- Part of an elbow joint's slip clutch. It holds two disc springs against a cone and passes their force to a bearing. It turns with the shaft.
- Datum: the gear's mid-plane, measured along the 38 mm shaft.
- The cone's back is at 12.5 mm. The springs, 90 × 46 mm, meet at their outer edges and bear with their inner ones on the cone and on this part. They must be squeezed to 7.4 mm together, where they give 7.2 kN.
- The bearing's inner ring begins at 23 mm: 40 mm bore, 50 mm over its shoulder. The outer ring, from there outward, stands still.
- Both springs need centring.
- The clutch is set on the bench to slip at 400 N m, and this part is the means of adjustment.
- Runs in grease. 40 a year.

The spring force depends on one length, from the spring's seat to the bearing, so this is a turned ring that can be faced again. The nominal seat lies at 12.5 + 7.4 = 19.9 mm. If the clutch slips too high, a cut off the spring's seat lets the springs relax: the first 0.8 mm lowers the slip by 6%, the next 0.8 mm by another 9%. The bearing's end is left alone, since a cut there would eat the step that clears the outer ring.

A ring made to the nominal length could not raise a slip that is too low. So its seat is at 19.1 mm, which leaves 0.8 mm to cut. The springs then start at 6.6 mm together and 7.7 kN, 7% up; that is three quarters of their travel, and as far as they should go. Friction in grease can vary by more than 7%: a clutch that slips below 374 N m at 7.2 kN stays too low even so, and needs stronger springs with a seat to suit.

A 45.7 mm nose runs inside both springs with 0.3 mm of play and stops 0.5 mm short of the cone, so it never takes the load. Free, however, the springs stand 11.4 mm high, and the nose ends 2 to 3 mm short of the far one's bore. A longer nose would meet the cone. So whenever the springs are squeezed on the bench, a split collar round their rims holds these flush until the nose is in both, or it lands on the far spring's edge and spoils the setting. In the housing the rims are out of reach, so the clutch goes in as it was set, still squeezed: the shaft's nut and the rear bearing's inner ring are already on, and only that tapered bearing's outer ring waits in the housing. The 52 mm flange supports the spring's inner edge. Its last millimetre steps down to 48 mm, so it bears on the inner ring only and stays 1 mm clear of the standing outer ring. The 38.2 mm bore slides on the shaft.

Average stress is low, and in a slip only the gear turns on its keyed cones, not the spring on its seat. But the spring's hard edge bears there with up to 7.7 kN, and rubs whenever the springs are squeezed or released. Quenched and tempered 42CrMo4 resists that wear where aluminium would dent and lose the setting.

The model, in CadQuery:

```python
"""Elbow spacer."""

import cadquery as cq

CONE_TO = 12.5
SEAT_STOCK = 0.8  # left on the spring's seat, to be faced off as the clutch is set
C90 = dict(name="Disc spring 90", bore=46, fitted=3.7)
ELBOW = dict(name="Elbow", seat=38, spring=C90, bearing=(40, 62, 15), bearing_at=23)


def springs_top(joint):
    return CONE_TO + 2 * joint["spring"]["fitted"]


def spring_pilot(joint):
    """A spacer's nose, which centres both disc springs."""
    return joint["spring"]["bore"] - 0.3, springs_top(joint)


joint = ELBOW
start = CONE_TO + 0.5
sleeve_d, sleeve_top = 52, joint["bearing_at"] - 1
nose_d, nominal_seat = spring_pilot(joint)
seat = nominal_seat - SEAT_STOCK
edge = 0.2

result = (
    cq.Workplane("XY", origin=(0, 0, start))
    .circle(nose_d / 2)
    .extrude(seat - start)
    .faces(">Z")
    .workplane()
    .circle(sleeve_d / 2)
    .extrude(sleeve_top - seat)
    .faces(">Z")
    .workplane()
    .circle((joint["bearing"][0] + 8) / 2)
    .extrude(joint["bearing_at"] - sleeve_top)
    .faces(">Z")
    .workplane()
    .hole(joint["seat"] + 0.2)
    .edges("<Z or >Z")
    .chamfer(edge)
    .edges(cq.selectors.RadiusNthSelector(-1))  # the sleeve's rims
    .chamfer(edge)
)
```
